The camera of a racing quadcopter is clamped between two side mounts. This is the right one; 300 are needed a year.

Datum: the foot of the column that carries the mount, x toward the tail, z up.

- Column: 3.5 mm round, 17 mm tall, between two plates that must clamp on the column alone. The mount is pushed on and pulled off by hand.
- Camera: its flat side lies 3 mm inboard of the column's axis. An M2 thread, 3.2 mm deep, marks the tilt axis at x = -4.8, z = 9.9.
- The camera's case is 13.6 mm high and begins 2.2 mm behind the tilt axis. A lug 3.4 mm wide joins the two along each side.
- Tilt: level to 40 degrees lens up, set by hand, held by friction, with a positive stop at each end.
- The other mount, across the camera, keeps this one from turning on its column.
- Frequent crashes, outdoors.

A sleeve, a thin fin and two stop studs in one small piece suit powder printing in PA12, which is tough and needs no mould.

Nylon hardly stretches, so the sleeve has a 0.8 mm slit and springs open. It grips on a 2 mm land at each end, reamed to 3.46 mm for the 3.5 mm column, with a 3.7 mm relief between. Only the lands need reaming, and lead-ins help it on. Powder printing strays by about 0.2 mm: of lands printed at 3.46 mm, some would come out at up to 3.66 mm, loose on the column and past reaming. So they are printed at 3.2 mm, which leaves at least 0.06 mm to ream. At 16.6 mm it ends 0.4 mm short of the plates' gap, so they clamp on the column.

The fin is 2.2 mm thick and carries a 0.2 mm boss, so the camera is squeezed at the pivot and the fin stays off its side. An M2x5 screw then has 2.6 mm in the thread.

Two 2.4 mm studs reach 1.1 mm past the camera's side. The front of the case meets one when level and the other at 40 degrees.

The part in CadQuery (millimetres):

```python
"""Right cheek. A slit sleeve on the standoff with a fin for the camera screw."""

import math

import cadquery as cq

M2_CLEAR = 2.2
PAD_T = 5
ARM_T = 3
PLATE_T = 1.5
STANDOFF_L = 17
LEAD_IN = 0.3
NOSE_X = -31.5
NOSE_Y = 10
ARM_Z = PAD_T
PLATE_Z = ARM_Z + ARM_T
DECK_Z = PLATE_Z + PLATE_T
PIVOT_X, PIVOT_Z, TILT_RANGE = -36.3, 19.4, 40
CAMERA_W = 14
CAMERA_BACK = 5.8
CAMERA_CASE_L = 3.6
MOUNT_H = STANDOFF_L - 0.4  # printed mounts end short of the cover, so that its screws clamp on metal
CHEEK_D, FIN_T, FIN_NOSE, FIN_NOSE_R, FIN_FOOT, CHEEK_BOSS_D, CHEEK_BOSS_H = 5.7, 2.2, 2.4, 4, 1.8, 4, 0.2
CHEEK_BORE = 3.2  # as printed; the lands are then reamed to 3.46
GRIP_LAND = 2
GRIP_RELIEF_D = 3.7
GRIP_SLIT_W = 0.8
CHEEK_SLIT_ANGLE = -40
STOP_D, STOP_L, LEVEL_STOP_AT, TILT_STOP_AT = 2.4, 1.3, 3.4, -3.1  # studs that the camera's case meets at both ends of its tilt


def sleeve_bore(diameter, slit_angle):
    """What is cut from a mount for its standoff: two lands with lead-ins, the relief between them, and the slit."""
    land, relief = diameter / 2, GRIP_RELIEF_D / 2
    lower = [(0, 0), (land + LEAD_IN, 0), (land, LEAD_IN), (land, GRIP_LAND), (relief, GRIP_LAND + LEAD_IN)]
    upper = [(r, MOUNT_H - z) for r, z in reversed(lower)]
    slit = (
        cq.Workplane("XY")
        .box(CHEEK_D, GRIP_SLIT_W, MOUNT_H, centered=(False, True, False))
        .rotate((0, 0, 0), (0, 0, 1), slit_angle)
    )
    return cq.Workplane("XZ").polyline(lower + upper).close().revolve(360, (0, 0), (0, 1)).union(slit)


bore = sleeve_bore(CHEEK_BORE, CHEEK_SLIT_ANGLE)
pivot = (PIVOT_X - NOSE_X, PIVOT_Z - DECK_Z)
face = CAMERA_W / 2 - NOSE_Y
ahead = CAMERA_BACK - CAMERA_CASE_L - STOP_D / 2
tilt = math.radians(TILT_RANGE)
stops = [
    (pivot[0] + ahead, pivot[1] + LEVEL_STOP_AT),
    (
        pivot[0] + ahead * math.cos(tilt) + TILT_STOP_AT * math.sin(tilt),
        pivot[1] - ahead * math.sin(tilt) + TILT_STOP_AT * math.cos(tilt),
    ),
]
fin = (
    cq.Workplane("XZ")
    .workplane(offset=-face - CHEEK_BOSS_H)
    .polyline([(0, 0), (0, MOUNT_H), (-FIN_FOOT, MOUNT_H), (pivot[0] - FIN_NOSE, pivot[1] + 2.2),
               (pivot[0] - FIN_NOSE, pivot[1] - 3.8), (-FIN_FOOT, 0)])
    .close()
    .extrude(-FIN_T)
    .edges("|Y and (not <X)")
    .fillet(0.1)
    .edges("|Y and <X")
    .fillet(FIN_NOSE_R)
)
# the studs stay inside the fin's outline
studs = (
    cq.Workplane("XZ")
    .workplane(offset=-face - CHEEK_BOSS_H)
    .pushPoints(stops)
    .circle(STOP_D / 2)
    .extrude(STOP_L)
    .intersect(fin.translate((0, -FIN_T, 0)))
)
sleeve = cq.Workplane("XY").circle(CHEEK_D / 2).extrude(MOUNT_H)
boss = (
    cq.Workplane("XZ")
    .workplane(offset=-face)
    .center(*pivot)
    .circle(CHEEK_BOSS_D / 2)
    .extrude(-CHEEK_BOSS_H)
)
screw_hole = cq.Workplane("XZ").center(*pivot).circle(M2_CLEAR / 2).extrude(CHEEK_D)

result = fin.union(studs).union(sleeve).union(boss).cut(bore).cut(screw_hole)
```
